This is the side plate of the lowest boom on a demolition arm; two of them, 90.6 mm apart inside, make the boom with webs between.

From the shoulder's centre, x along the boom and y up:
- shoulder tube, 75 mm outside: (0, 0)
- elbow tube, 75 mm outside: (820, 0)
- lift cylinder's 40 mm pin: (917, 118), normally 88 kN, at most 141
- next boom's cylinder, 40 mm pin: (20, −150), 90 kN.

Both pin holes are backed outside by a ring of 72 mm, 12.7 thick. The second cylinder runs forward under the boom; 52 mm from its pin its barrel swells to 92 mm, wider than the gap between the plates. The forks at shoulder and elbow leave 131 mm between them for the whole boom. Rubble falls on it daily. 300 a year.

The lift cylinder doesn't pull at the elbow but on a horn beyond it, so the horn's root decides the plate. At 141 kN, taken square to the horn, the moment beside the elbow tube is 141 kN × 115 mm = 16.2 kN·m. Two plates of 12.7 mm, 135 deep there, see 210 MPa; S355 yields at 355. The boom is then 116 mm wide, inside the forks' 131.

One laser-cut plate holds all four centres, so no joint lies in the horn. A 200 mm radius leads from the horn into the boom's back, because a sharp corner there would start a crack.

Each cylinder pin bears 70.5 kN a plate at most; with the ring that is 70,500 / (40 × 25.4) = 69 MPa. I keep 26 to 28 mm of steel round those holes.

Between the tubes the plate is 124 mm deep. Below the shoulder it drops to the second cylinder's pin, and its front corner is cut back so that the swollen barrel stays clear.

CAD program (CadQuery, mm):

```python
"""First boom plate."""

import math
import cadquery as cq

T13 = 12.7


def lobe(centre, radius):
    """An outline passes round this circle. Its other entries are corners: (x, y) or (x, y, fillet)."""
    return (*centre, radius, "lobe")


WELD_PLAY = 0.3
BOOM_PIN = 40
LUG = {BOOM_PIN: 40.08}  # stock inch drills; welded forks are drilled in line
BOOM_BOSS = (75, 122)
ARM1 = 820
RAM1_HEAD = (917, 118)
RAM2_BASE = (20, -150)
ARM1_SIDE = [lobe((0, 0), 62), lobe(RAM2_BASE, 48), (67, -128, 25), (210, -62, 200), lobe((ARM1, 0), 62), lobe(RAM1_HEAD, 46), (775, 62, 200)]


def outline(corners):
    """Lines and arcs through corners and, counter-clockwise, round lobes."""
    count = len(corners)
    centres = [cq.Vector(c[0], c[1]) for c in corners]
    radii = [c[2] if len(c) == 4 else 0 for c in corners]
    runs = []
    for k in range(count):
        j = (k + 1) % count
        gap = centres[j] - centres[k]
        angle = math.atan2(gap.y, gap.x) - math.asin((radii[j] - radii[k]) / gap.Length)
        along = cq.Vector(math.cos(angle), math.sin(angle))
        out = cq.Vector(along.y, -along.x)
        runs.append([centres[k] + out * radii[k], centres[j] + out * radii[j], along])
    for k in range(count):
        before, after = runs[k - 1], runs[k]
        if len(corners[k]) == 3:
            back = corners[k][2] * math.tan(before[2].getAngle(after[2]) / 2)
            before[1], after[0] = before[1] - before[2] * back, after[0] + after[2] * back

    wire = cq.Workplane("XY").moveTo(runs[0][0].x, runs[0][0].y)
    for k, (_, end, _) in enumerate(runs):
        j = (k + 1) % count
        start = runs[j][0]
        wire = wire.lineTo(end.x, end.y)
        if len(corners[j]) > 2:
            wire = wire.tangentArcPoint((start.x, start.y), relative=False)
    return wire.close()


def boom_plate(corners, thickness, bosses, pins, boss=BOOM_BOSS):
    return (
        outline(corners)
        .pushPoints(bosses)
        .circle((boss[0] + WELD_PLAY) / 2)
        .pushPoints(pins)
        .circle(LUG[BOOM_PIN] / 2)
        .extrude(thickness)
    )


def make_first_boom_plate():
    return boom_plate(ARM1_SIDE, T13, [(0, 0), (ARM1, 0)], [RAM2_BASE, RAM1_HEAD])


result = make_first_boom_plate()
```
